A desktop robot arm of about 4 kg needs a foot that bolts to the bench with M6 bolts, carries the equipment in its base and holds the rear connectors; ten are needed a year. Measured from the arm's upright axis, x forward, four posts with M4 threads stand at (−66, −66), (0, 67), (66, −66) and (66, 66), a circuit board's standoffs with 4.2 mm shanks at x −69 and −15, y ±54, a pump with M3 screws at (15, −36) and (15, −72), and a valve block with M3 screws at (1, 56.5) and (25, 56.5). Connectors of 8, 8, 12 and 12 mm face rearward at y −38, −16, 11 and 36, 38 mm above the bench, in a shell opening 93 mm wide and 56.5 mm high; the shell is 158 mm square, the foot may cover 180 × 220 mm, and the arm tips it with 2.1 N·m.

One sheet can be both foot and connector panel, so I laser-cut 3 mm aluminium 5052-H32 and bend the back up once. This alloy takes an inner radius equal to its thickness. Notches beside the panel run 2 mm past the bend, so the bend does not tear into the foot.

The foot is 158 × 190 mm. The extra width puts the 6.6 mm bench holes at x ±60, y ±87, outside the shell where a key reaches them. Across the 120 mm spacing, 2.1 N·m is only 18 N.

The post screws are countersunk from below. The countersinks take 2.2 mm of the 3 mm sheet, so the foot lies flat. Pump and valve block screw into M3 threads in the sheet, six turns deep, which is enough for such light parts.

The panel is 92 mm wide and 56 mm high, so it nearly fills the shell's opening. Its holes are 0.2 mm larger than the connectors.

The part in build123d (millimetres):

```python
"""Chassis. Bolts to the bench; its back is bent up as the panel for the sockets and the stop button's lead"""

from build123d import *

CLEAR = {2: 2.4, 2.5: 2.9, 3: 3.4, 4: 4.5, 5: 5.5}
SUNK_HEAD = 2.24  # ISO 10642, times the thread
POST_XY = 66
SIDE_POST = (0, 67)  # stands forward of its corner, so that the controller slides out sideways
BASE = 158
SHELL_R = 12
CHASSIS_T, CHASSIS_W, BENCH_HOLES, BENCH_D, PANEL_W, PANEL_H = 3, 190, (120, 174), 6.6, 92, 56  # M6 bench bolts
PANEL_Z, PANEL_PLAY, PANEL_PORTS = 38, 0.2, {"sensor": (-38, 8), "supply": (-16, 8), "stop": (11, 12), "usb": (36, 12)}
CONTROL_X = -42
CONTROL_HOLES = (54, 108)
STANDOFF_D = 4.2
PUMP_AT = (27, -54)
PUMP_HOLES = 36
MANIFOLD_AT = (13, 50)
MANIFOLD_SCREWS = ((-12, 6.5), (12, 6.5))
OVER = Rot(180, 0, 0)


def corners(length, width):
    return [(i * length / 2, j * width / 2) for i in (-1, 1) for j in (-1, 1)]


POSTS = [(-POST_XY, -POST_XY), SIDE_POST, (POST_XY, -POST_XY), (POST_XY, POST_XY)]
STANDOFFS = [(CONTROL_X + x, y) for x, y in corners(*CONTROL_HOLES)]
PUMP_SCREWS = [(PUMP_AT[0] - 12, PUMP_AT[1] + way * PUMP_HOLES / 2) for way in (1, -1)]
MANIFOLD_BOLTS = [(MANIFOLD_AT[0] + x, MANIFOLD_AT[1] + y) for x, y in MANIFOLD_SCREWS]


def places(z, points, over=False):
    """Places on a flat face; over: the face looks down."""
    return [Pos(x, y, z) * (OVER if over else Rot()) for x, y in points]


def on_face(z, points, over=False):
    return Locations(*places(z, points, over))


def sunk_hole(d):
    """Seat of an ISO 10642 screw."""
    CounterSinkHole(CLEAR[d] / 2, SUNK_HEAD * d / 2, counter_sink_angle=90)


def corner_at(sketch, *points):
    return [sketch.vertices().sort_by_distance((x, y, 0))[0] for x, y in points]


def chassis_outline():
    """The foot, with the notch from which the panel rises."""
    with BuildSketch() as outline:
        RectangleRounded(BASE, CHASSIS_W, SHELL_R)
        with Locations((-BASE / 2, 0)):
            Rectangle(4 * CHASSIS_T + 4, PANEL_W + 2 * CHASSIS_T, mode=Mode.SUBTRACT)
    return outline.sketch


back, t = -BASE / 2, CHASSIS_T
with BuildPart() as chassis:
    extrude(chassis_outline(), t)
    with BuildSketch(Plane.XZ) as section:
        Polygon((back, 0), (back + 3 * t, 0), (back + 3 * t, t), (back + t, t), (back + t, PANEL_H), (back, PANEL_H), align=None)
        fillet(corner_at(section, (back, 0)), 2 * t)
        fillet(corner_at(section, (back + t, t)), t)
    extrude(amount=PANEL_W / 2, both=True)
    for y, d in PANEL_PORTS.values():
        with Locations(Pos(back, y, PANEL_Z) * Rot(0, 90, 0)):
            Hole((d + PANEL_PLAY) / 2)
    with Locations(*corners(*BENCH_HOLES)):
        Hole(BENCH_D / 2)
    with on_face(0, POSTS, over=True):
        sunk_hole(4)
    with Locations(*STANDOFFS):
        Hole(STANDOFF_D / 2)
    with Locations(*PUMP_SCREWS, *MANIFOLD_BOLTS):
        Hole(1.5)

result = chassis.part
```
